A posable crab's rear paddle hangs on a chain of flat pieces and clips that all swing level. This link is the middle of that chain.

- Inner pivot at the origin; outer pivot at x 28.4, y 0. Both axes are square to the link.
- A clip grips each end. It straddles a 3 mm plate, and its nubs enter a 3.3 mm hole. The clip's slot root is 4.2 mm from the pivot, across a width of 3 mm.
- Free travel of the clip: at least 200° at the inner pivot and 135° at the outer one.
- Load: the paddle's weight, about 1 g, plus handling.
- Both ends must show that a clip follows, and which piece lies beyond it: one square toward the shell, two toward the paddle.
- Quantity: 400 a year, for indoor use.

Travel shapes this link more than load does. For 200° at the inner end, the plate's edge must stay inside the clip's 4.2 mm slot root nearly all the way round. So that end is a rounded head, its edge roughly 3.2 to 3.9 mm from the pivot, with a narrow neck behind it. It gives 226°. The outer head is fuller on one side and gives 154°.

Between the heads the link widens to about 11 mm, as the paddle weighs almost nothing and the outline is free there.

I laser-cut it from 3 mm plywood, the thickness that the clips grip. Each 3.3 mm hole is split to its own end of the link by one pass of the beam, so the rim can open for the nubs. An H at each end calls for a clip; one square and two squares tell the ends apart.

The model, in FreeCAD:

```python
"""Right swim link."""

import FreeCAD as App
import Part
from FreeCAD import Vector

SHEET = 3
KERF = 0.15
MARK_DEPTH = 0.3
EYE_D = 3.3
SPLIT_LENGTH = 4.5  # one pass of the beam splits each eye from its centre to the edge
SQUARE_SIDE = 2
CLIP_SIGN = (2.6, 1.8)
SWIM_LINK_LENGTH = 28.4
SWIM_LINK = [
    [(2, -3.7), (0, -3.8), (-2.2, -2.8), (-3.5, -0.9), (-3.7, 1), (-2.8, 2.7), (-0.8, 3.7), (1.2, 3), (2.8, 2.1)],
    [(2.8, 2.1), (6, 4.3), (10, 6.1), (16, 6.9), (20, 6), (22.5, 4.2)],
    [(22.5, 4.2), (24, 5.2), (26.3, 5.5), (29, 4.2), (31.2, 1.9), (32.1, -0.6), (31.2, -2.4), (27.5, -4.2), (23.5, -5.6), (21, -4.9), (19.1, -2.6)],
    [(19.1, -2.6), (14, -4.1), (8.5, -4.8), (4, -4.3), (2, -3.7)],
]
SWIM_LINK_SPLITS = (167, -10)
SWIM_LINK_MARKS = [("clip", 4, -0.5, -3), ("square", 6.9, -0.7, -3), ("square", 22, -0.6, 6), ("square", 22.4, -3.1, 6), ("clip", 24.9, -0.7, 6)]

ORIGIN = Vector(0, 0, 0)
UP = Vector(0, 0, 1)


def outline(runs):
    edges = []
    for run in runs:
        curve = Part.BSplineCurve()
        curve.interpolate([Vector(x, y, 0) for x, y in run])
        edges.append(curve.toShape())
    return Part.Face(Part.Wire(edges))


def eye(at, split):
    """A pivot hole, split to the nearest edge."""
    hole = Part.makeCylinder(EYE_D / 2, SHEET)
    slit = Part.makeBox(SPLIT_LENGTH, KERF, SHEET, Vector(0, -KERF / 2, 0))
    return hole.fuse(slit.rotated(ORIGIN, UP, split)).translated(at)


def bar(length, width, y=0):
    """A box as deep as the marks, centred on (0, y)."""
    return Part.makeBox(length, width, MARK_DEPTH, Vector(-length / 2, y - width / 2, 0))


def sign(kind):
    """One pairing mark, a beam wide. Rings pair the legs, triangles the claws, squares the swimmers; an H says that a clip goes between."""
    if kind == "clip":
        low = bar(CLIP_SIGN[0], KERF, -CLIP_SIGN[1] / 2)
        high = bar(CLIP_SIGN[0], KERF, CLIP_SIGN[1] / 2)
        return bar(KERF, CLIP_SIGN[1]).multiFuse([low, high]).removeSplitter()
    outer = SQUARE_SIDE + KERF
    inner = SQUARE_SIDE - KERF
    return bar(outer, outer).cut(bar(inner, inner))


def marks(table):
    """The pairing marks of a piece, on its upper face."""
    return [
        sign(kind).rotated(ORIGIN, UP, turn).translated(Vector(x, y, SHEET - MARK_DEPTH))
        for kind, x, y, turn in table
    ]


link = outline(SWIM_LINK).extrude(Vector(0, 0, SHEET))
for x, split in zip((0, SWIM_LINK_LENGTH), SWIM_LINK_SPLITS):
    link = link.cut(eye(Vector(x, 0, 0), split))
for mark in marks(SWIM_LINK_MARKS):
    link = link.cut(mark)

result = link
Part.show(result)
```
